A stabilised camera head hangs ahead of a drone's front rail. This bracket connects them.

- The rail is a plain round tube of 16 mm, level and across the aircraft. It may not be drilled.
- The head hangs from a flat plate whose upper face lies 14 mm below the rail's axis. The plate's centre is 95 mm ahead of the rail. It has two M3 clearance holes, 13 mm to each side of the centre.
- The head weighs about 0.6 kg; allow for a 3 g landing.
- The bracket must not turn on the rail, and its angle is set at assembly.
- All screws are turned from above.
- Rain and spray.
- 100 a year.

At 3 g the head pulls with 18 N, 95 mm out, and the bracket's own 0.12 kg with 3.5 N, 53 mm out, so the grip on the rail must hold 1.9 N m by friction alone. A slit clamp does that and can be set to any angle. Its slit opens to the rear, where two M4 bolts close it 15 mm behind the rail's axis.

The loads are small and the shape has deep counterbores and an opening, so sintered PA12 suits a hundred a year without a mould. It is dyed black.

Seen from the side, the bracket is a beam 34 mm deep at the front and 40 mm wide, with a flat underside for the plate. A long slot through its middle saves material where the stress is low, leaving about 7 mm above and below. The M3 screws sit in deep counterbores on a 6 mm floor, so short screws reach the plate.

Nylon creeps under a clamp, so the M4 bolts should be checked at service.

The part in CadQuery (millimetres):

```python
"""Gimbal block. Slit clamp on the front rail, with the arm that carries the camera head's plate. The origin lies on the rail's axis, which is x; y points to the rear."""

import cadquery as cq

HOOP_Y = 200
RAIL_D = 16
FRONT_RAIL_Z = 499
GIMBAL_Y = -295
BLOCK_W, BLOCK_Z, BLOCK_SCREW = 40, (485, 519), 13
CLEAR = {2.5: 2.9, 3: 3.4, 4: 4.5, 5: 5.5, 6: 6.6}

low, high = (z - FRONT_RAIL_Z for z in BLOCK_Z)
reach = GIMBAL_Y + HOOP_Y

side = [(reach - 20, low), (22, low), (22, 8), (10, 14), (reach + 8, high), (reach - 20, high)]
rail = cq.Workplane("YZ").circle(RAIL_D / 2).extrude(BLOCK_W / 2, both=True)
slit = cq.Workplane("YZ").center(15, 0).rect(30, 2).extrude(BLOCK_W / 2, both=True)
window = cq.Workplane("YZ").center(reach / 2 - 4, 1.5).slot2D(56, 18).extrude(BLOCK_W / 2, both=True)

block = (
    cq.Workplane("YZ")
    .polyline(side)
    .close()
    .extrude(BLOCK_W / 2, both=True)
    .edges("|X")
    .fillet(3)
    .cut(rail)
    .cut(slit)
    .cut(window)
)

top = cq.Workplane("XY", origin=(0, 0, high))
block = (
    block.copyWorkplane(top)
    .pushPoints([(s * BLOCK_SCREW, 15) for s in (-1, 1)])
    .cboreHole(CLEAR[4], 8, high - 7)
)
block = (
    block.copyWorkplane(top)
    .pushPoints([(s * BLOCK_SCREW, reach) for s in (-1, 1)])
    .cboreHole(CLEAR[3], 6.5, high - low - 6)
)

result = block
```
